- Job: keep the bearing cones of an aircraft's wheels at their distance along a 25 mm axle.
- It is used in two places. One is between the two cones of a wheel, whose facing sides are 46 mm apart. The other is between the nose leg's axle block and the nearest cone, also 46 mm.
- A steel shim of 25 by 35 mm, at least 1 mm thick, shares the gap. Between the two cones it is chosen at assembly to set the bearings' play; at the axle block it only fills the gap.
- The wheel's hub turns round it with a bore of 42 mm.
- Load: squeezed along the axle by an M20 nut, plus up to 7 kN of side load from the tyres. It does not turn.
- Damp and road spray reach it.
- Six in each aircraft, 72 a year.

Both gaps are 46 mm, so one sleeve can serve all six places. I make it 45 mm long and leave 1 mm for the thinnest shim. As the shim sets the play, the length needs no grinding.

The bore is 25.2 mm, which slides over the axle without rocking much. The outside is 32 mm. That gives a wall of 3.4 mm, stays inside the shim's 35 mm, and leaves 5 mm to the turning hub.

The ring's area is 305 mm², so 7 kN of side load adds 23 MPa. 6061-T6 yields near 240 MPa, which leaves most of its strength for the nut. The nut still needs a limit, which is noted in the program below and must go into the fitting instructions: no more than 100 N m. By F = T / (0.2 d) that squeezes the ring with 25 kN, or 82 MPa, which makes 105 MPa with the side load. The 400 N m usual for an M20 thread of class 8.8 would give 100 kN, or 328 MPa, and crush the sleeve. Turning from bar gives bore and both faces in one clamping, and that keeps the faces square to the axle.

Bare, the sleeve does not stand up to the spray: aluminium corrodes where it touches the steel of axle, shim and cones. So it is anodised, about 0.01 mm thick, and sealed, and it is greased on bore and faces when it is fitted. The layer makes the sleeve about 0.01 mm longer, so the shim is chosen with the anodised sleeve in place.

The model, in OpenSCAD:

```openscad
// Axle spacer.

$fn = 96;

AXLE_D = 25;
BEARING = [25, 47, 15];
HUB = 76;
SHIM = 1;

// Anodised 0.01 mm thick and sealed; bore and faces are greased at fitting, and the axle nut gets at most 100 N m
bore = AXLE_D + 0.2;
outer = 32;
length = HUB - 2 * BEARING[2] - SHIM;

eps = 0.01;

difference() {
    cylinder(d = outer, h = length);
    translate([0, 0, -eps])
        cylinder(d = bore, h = length + 2 * eps);
}
```
